This door closes the battery bay in the back of a toy robot. 200,000 are needed a year.

Datum: the middle of the bay's lower edge; depths run inward from the back's outer face.
- The opening is 44.5 mm wide and 55.6 mm high at the outer face.
- Three upright AA cells, up to 14.5 mm across and 23 g each, lie at x = 0 and ±14.5, with their axes 9.1 mm deep. The door keeps them in place, also in a 1 m drop.
- The bay's top wall has two windows, 5.4 mm wide, at x = ±7.25, from 1.3 to 3.4 mm deep.
- Below the opening, 14.5 mm to the right as seen from outside and 5.2 mm down, is a seat for a 2.3 mm tapping screw (head 4.4 × 1.9 mm). It is 8 mm across and 3.6 mm deep. Around it lies a recess 8.2 mm wide and 1.8 mm deep that runs up to the opening.
- A 5.5 × 0.5 mm washer under the seat keeps the screw captive.
- Only a tool may open it, and nothing may stand proud of the back.

The door has to hold 69 g of cells with a single screw, so its top edge hooks in. Two tabs, 5 mm wide and 1.2 mm thick, reach about 1.4 mm into the windows; the door tips in and swings shut. An ear at the bottom ends in a cup that fills the 3.6 mm seat. The cup's floor is 1.6 mm thick, which leaves 2 mm for the 1.9 mm screw head, so the head lies below the surface.

The plate is 44.2 × 55 mm and 1.8 mm thick, which leaves a small gap all round. Its inner face only just clears the largest cells. Two ribs, 2.5 mm high, stand in the valleys between the cells and stiffen the plate between its tabs and its screw. Three grooves 0.4 mm deep give a fingertip some grip.

It is injection moulded in ABS, which is tough enough for the drop. Ribs, cup and plate all draw along the depth.

The part in FreeCAD (millimetres):

```python
"""Battery door, drawn in the robot's axes: z is up, and depths run toward -y from the back's outer face at y = 28.2.
The middle of the bay's lower edge is at x = 0, z = 114.4; seen from outside, -x is to the right."""

import math
import FreeCAD as App
import Part
from FreeCAD import Vector

WALL = 1.8
DRAFT = 0.6
CLEAR_D = 2.6
WELL_D = 5
WELL_TUBE_D = 7.6
WELL_FLOOR = 1.6
CELL_L = 50.3
CELL_PITCH = 14.5
BAY_X = 22.1
BAY_TOP = 169.7
BACK_Y = 28.2
CONTACT_T = 0.5
CELL_SPRING = (0.45, 5, 3, 8.2, 4)  # wire, outside, coils, free and fitted length
DOOR_SCREW, DOOR_CUP, DOOR_TAB_X, DOOR_TAB_W = (-14.5, 109.2), 3.6, CELL_PITCH / 2, 5
SIDES = (1, -1)


def tan(degrees):
    return math.tan(math.radians(degrees))


def rect(x0, x1, z0, z1, y):
    return Part.makePolygon([Vector(x, y, z) for x, z in ((x0, z0), (x1, z0), (x1, z1), (x0, z1), (x0, z0))])


def prism(x0, x1, z0, z1, start, end, draft=DRAFT):
    """A rectangle, drawn at y = start and extruded to y = end; it narrows on the way by the draft."""
    base = rect(x0, x1, z0, z1, start)
    if not draft:
        return Part.Face(base).extrude(Vector(0, end - start, 0))
    inset = abs(end - start) * tan(draft)
    top = rect(x0 + inset, x1 - inset, z0 + inset, z1 - inset, end)
    return Part.makeLoft([base, top], True, True)


def rod(at, d, start, end, draft=0.0):
    """A round boss or core pin along y, d across at start, narrowing toward end by the draft; start and end are measured from the point at."""
    base = at + Vector(0, start, 0)
    way = Vector(0, 1 if end > start else -1, 0)
    length = abs(end - start)
    if draft:
        return Part.makeCone(d / 2, d / 2 - length * tan(draft), length, base, way)
    return Part.makeCylinder(d / 2, length, base, way)


def well_bore(at, length=30):
    """The room for the screw's head."""
    return rod(at, WELL_D, WELL_FLOOR, length, -DRAFT)


def screw_hole(at):
    return rod(at, CLEAR_D, -0.5, WELL_FLOOR + 0.5)


BAY_BOTTOM = BAY_TOP - CELL_L - CELL_SPRING[4] - 2 * CONTACT_T
DOOR_JOINT = Vector(DOOR_SCREW[0], BACK_Y - DOOR_CUP, DOOR_SCREW[1])


def door_ear():
    """Round about the door's screw, and reaching up into the plate."""
    r, top = WELL_TUBE_D / 2, BAY_BOTTOM + 1 - DOOR_SCREW[1]
    base = DOOR_JOINT + Vector(0, DOOR_CUP - WALL, 0)
    left, right = base + Vector(-r, 0, 0), base + Vector(r, 0, 0)
    sides = Part.makePolygon([left, left + Vector(0, 0, top), right + Vector(0, 0, top), right])
    arc = Part.Arc(right, base + Vector(0, 0, -r), left).toShape()
    return Part.Face(Part.Wire([*sides.Edges, arc])).extrude(Vector(0, WALL, 0))


def door_shell():
    """Two tabs hook under the bay's top rim, and a sunk screw holds the ear."""
    inside = BACK_Y - WALL
    plate = prism(-BAY_X, BAY_X, BAY_BOTTOM, BAY_TOP - 0.3, inside, BACK_Y, 0)
    plate = plate.makeFillet(1, [e for e in plate.Edges if e.BoundBox.YLength > WALL / 2])
    parts = [door_ear(), rod(DOOR_JOINT, WELL_TUBE_D - 0.2, DOOR_CUP - WALL, 0, DRAFT)]
    parts += [prism(s * DOOR_TAB_X - DOOR_TAB_W / 2, s * DOOR_TAB_X + DOOR_TAB_W / 2, BAY_TOP - 3, BAY_TOP + 1.6, BACK_Y - 1.4, BACK_Y - 2.6, 0) for s in SIDES]
    # ribs in the valleys between the cells stiffen the plate
    parts += [prism(s * CELL_PITCH / 2 - 0.6, s * CELL_PITCH / 2 + 0.6, BAY_BOTTOM + 6, BAY_TOP - 6, inside, inside - 2.5) for s in SIDES]
    shell = plate.fuse(parts).removeSplitter()
    cuts = [well_bore(DOOR_JOINT)]
    cuts += [prism(-6, 6, z, z + 1.2, BACK_Y - 0.4, BACK_Y + 1, 0) for z in (119, 122, 125)]  # finger grip
    return shell.cut(cuts)


def make_battery_door():
    return door_shell().cut(screw_hole(DOOR_JOINT)).removeSplitter()


result = make_battery_door()
Part.show(result)
```
